A 28 kg battery, 260 mm wide and 500 mm long, slides sideways out of a cleanroom vehicle on two of these runners, which lie 118 mm either side of its middle on a flat steel floor plate. Taking the floor's top as zero, the battery must pass over a window sill in the side wall at 28.2 mm and a bumper whose upper edge is at 27.2 mm. The side walls stand 310 mm from the runner's middle; an end stop crosses both runners from 250 to 255 mm on the far side, and one M4 screw through the battery's ear comes down at 257 mm on the near side. A 20 mm steel angle is welded along each runner's outer side; its lip runs in a groove of the battery, keeps it in line and stops it tipping as it is drawn out. The vehicle is driven indoors, and 240 runners are needed a year.

The runner has to lift the battery just over the bumper and carry the angle that keeps it straight. A 30 mm square tube does both with a saw cut: the battery's underside lies at 30 mm and clears the sill by 1.8 mm and the bumper by 2.8 mm.

It is mild steel, so it can be welded to the floor and coated with the chassis. It rests on the floor over its whole length and hardly bends: half the battery is only 14 kg, or 137 N. A 2 mm wall is enough.

The length is 560 mm. That reaches 25 mm past the stop at one end and 23 mm past the screw at the other, and leaves 30 mm to each side wall.

Two millimetres would hold fewer than three turns of an M4 thread. The top face therefore has a 6 mm hole, countersunk to 9 mm, for a blind rivet nut that sits flush under the sliding battery.

The part in FreeCAD (millimetres):

```python
"""Battery runner."""

import FreeCAD as App
import Part
from FreeCAD import Vector

TUBE = 30
TUBE_WALL = 2
RIVET_NUT = (6, 9)
UNITS = {"Battery": (260, 500, 175)}  # size along the vehicle, across it, and height
UNIT_EAR = 14
RUNNER_L = 560


def countersunk(shape, d, head, depth, places):
    """Holes with a countersink of 90 degrees."""
    sink = (head - d) / 2
    for place in places:
        hole = Part.makeCylinder(d / 2, depth, place - Vector(0, 0, depth))
        cone = Part.makeCone(d / 2, head / 2 + 0.2, sink + 0.2, place - Vector(0, 0, sink))
        shape = shape.cut(cone).cut(hole)
    return shape


def rivet_holes(shape, depth, places):
    return countersunk(shape, *RIVET_NUT, depth, places)


def rounded_bar(length, w, r):
    """A square bar along x about its middle, with rounded long edges."""
    bar = Part.makeBox(length, w, w, Vector(-length / 2, -w / 2, -w / 2))
    return bar.makeFillet(r, [e for e in bar.Edges if e.BoundBox.XLength > length / 2])


def box_tube(length, w=TUBE, wall=TUBE_WALL):
    """A frame tube along x about its middle."""
    return rounded_bar(length, w, wall + 1).cut(rounded_bar(length, w - 2 * wall, 1))


def make_battery_runner():
    """x runs along the tube toward the near side; z = 0 is the tube's middle, 15 above the floor."""
    screw_x = (UNITS["Battery"][1] + UNIT_EAR) / 2
    runner = box_tube(RUNNER_L)
    runner = rivet_holes(runner, TUBE_WALL, [Vector(screw_x, 0, TUBE / 2)])
    return runner.removeSplitter()


result = make_battery_runner()
Part.show(result)
```
